The thumb switches a flashlight on and off with this piece, which also carries the contact beneath the switch cover.

Use the cover's outer top face as z = 0, outward positive, and the slide's own middle as x = 0. The cover is 0.5 mm thick and 12 mm wide at the top. Its two slots, each 10 mm long and 1 mm wide, lie 4.05 mm either side of centre. Travel must be 6 mm, ended by the slots.

Against the cover's underside lies the contact, a 0.5 mm leaf 9.2 mm wide. It has edge notches 4.4 mm long at x = 0, which leave 7 mm between them. Its sprung tongue takes up the middle 2.6 mm and must stay free. Nothing may hang below z = -2.5.

A button stands 9 mm ahead of x = 0 when the light is on. The thumb pushes with up to 8 N, sometimes damp. The cover is chromed. We build 250,000 a year.

Folding tabs can join slide and contact through the cover without a fastener, so the piece is pressed from soft 0.5 mm brass, tumbled and chromed.

The plate is 15 × 10.8 mm. At either end of travel it leaves the last 0.5 mm of the slots open, and it stays 1.5 mm from the button. A hump 8.6 mm wide rises about 2.8 mm above it, with sloping faces for the thumb to push either way.

Two tabs, 4 mm long, continue the hump's sides down through the slots. In a 10 mm slot that gives the 6 mm of travel, with 0.25 mm at each face of the tab. They drop into the contact's notches, which drives it, and then fold 1.5 mm inward under it. The fold ends 1 mm short of the tongue, and its underside lies at z = -1.5.

Folding sets the play on the cover to 0.05 mm, so the slide neither rattles nor binds. Gaps of 0.5 mm beside each tab let it bend without pulling the plate.

CAD program (FreeCAD, mm):

```python
"""Slider. Here z = 0 is its plate's top face, 0.55 mm above the cover's outer top face."""

from math import atan2, cos, sin, tan
import FreeCAD as App
import Part
from FreeCAD import Vector

SHEET, BOX_TOP = 0.5, 25.3  # the top is measured from the barrel's axis
CEILING = BOX_TOP - SHEET
SLIDER_L = 15
SLIDER_W = 10.8
SLIDER_CORNER_R = 1
HUMP_W = 8.6
HUMP_EDGE_R = 0.9
HUMP = [(-9, -0.6), (-4.2, 0.5, 6), (0, 3.5, 3.2), (4.2, 0.5, 6), (9, -0.6)]
TAB_L = 4
TAB_RELIEF = 0.5
TAB_FOLD = 1.5
TAB_BEND_R = 0.4
PLAY = 0.05  # set as the tabs are folded
SLIDER_FACE = BOX_TOP + PLAY + SHEET
CONTACT_T = 0.5


def outline(corners):
    """A face through corners (x, y) or (x, y, radius)."""
    points = [Vector(c[0], c[1], 0) for c in corners]
    bends = []
    for c, p, last, following in zip(corners, points, points[-1:] + points, points[1:] + points[:1]):
        if c[2:]:
            r = c[2]
            back, ahead = (last - p).normalize(), (following - p).normalize()
            half = back.getAngle(ahead) / 2
            middle = p + (back + ahead).normalize() * (r / sin(half) - r)
            bends.append((p + back * (r / tan(half)), middle, p + ahead * (r / tan(half))))
        else:
            bends.append((p,))
    edges = []
    for bend, following in zip(bends, bends[1:] + bends[:1]):
        if len(bend) == 3:
            edges.append(Part.Arc(*bend).toShape())
        edges.append(Part.LineSegment(bend[-1], following[0]).toShape())
    return Part.Face(Part.Wire(edges))


def beside(line, t):
    """The other face of a sheet, t to the left of a line of corners."""
    ways = [atan2(b[1] - a[1], b[0] - a[0]) for a, b in zip(line, line[1:])]
    other = []
    for c, before, after in zip(line, ways[:1] + ways, ways + ways[-1:]):
        turn = atan2(sin(after - before), cos(after - before))
        way, shift = before + turn / 2, t / cos(turn / 2)
        other.append((c[0] - shift * sin(way), c[1] + shift * cos(way), *(r - t if turn > 0 else r + t for r in c[2:])))
    return other


def sheet(line, t):
    """The section of a sheet that lies to the left of a line of corners."""
    return outline(line + beside(line, t)[::-1])


TAB_Y, FOLD_AT = HUMP_W / 2 - SHEET, CEILING - CONTACT_T - SLIDER_FACE
TAB_LINE = [(TAB_Y, -SHEET), (TAB_Y, FOLD_AT, TAB_BEND_R), (TAB_Y - TAB_FOLD, FOLD_AT)]


def hump_form(t):
    """All that lies t under the thumb hump's face."""
    line = beside(HUMP, -t)
    face = outline([(line[0][0], -5), *line, (line[-1][0], -5)])
    face.Placement = App.Placement(Vector(0, HUMP_W / 2 - t, 0), App.Rotation(Vector(1, 0, 0), 90))
    form = face.extrude(Vector(0, 2 * t - HUMP_W, 0))
    rims = [e for e in form.Edges if e.CenterOfMass.z > -2 and abs(e.CenterOfMass.y) > 1]
    return form.makeFillet(HUMP_EDGE_R - t, rims)


relief_l = TAB_L + 2 * TAB_RELIEF
relief = Part.makeBox(relief_l, SLIDER_W, SHEET, Vector(-relief_l / 2, -SLIDER_W / 2, -SHEET))
corner = Vector(-SLIDER_L / 2, -SLIDER_W / 2, -SHEET)
envelope = Part.makeBox(SLIDER_L, SLIDER_W, SLIDER_W, corner)

section = sheet(TAB_LINE, SHEET)
# turns x, y into y, z
section.Placement = App.Placement(Vector(-TAB_L / 2, 0, 0), App.Rotation(Vector(1, 1, 1), 120))
tab = section.extrude(Vector(TAB_L, 0, 0))

plate = Part.makeBox(SLIDER_L, SLIDER_W, SHEET, corner)
upright = [e for e in plate.Edges if abs(e.tangentAt(e.FirstParameter).z) > 0.9]
plate = plate.makeFillet(SLIDER_CORNER_R, upright)

slider = plate.cut(relief).fuse(hump_form(0)).common(envelope).cut(hump_form(SHEET))
slider = slider.fuse(tab).fuse(tab.mirror(Vector(0, 0, 0), Vector(0, 1, 0)))

result = slider.removeSplitter()
Part.show(result)
```
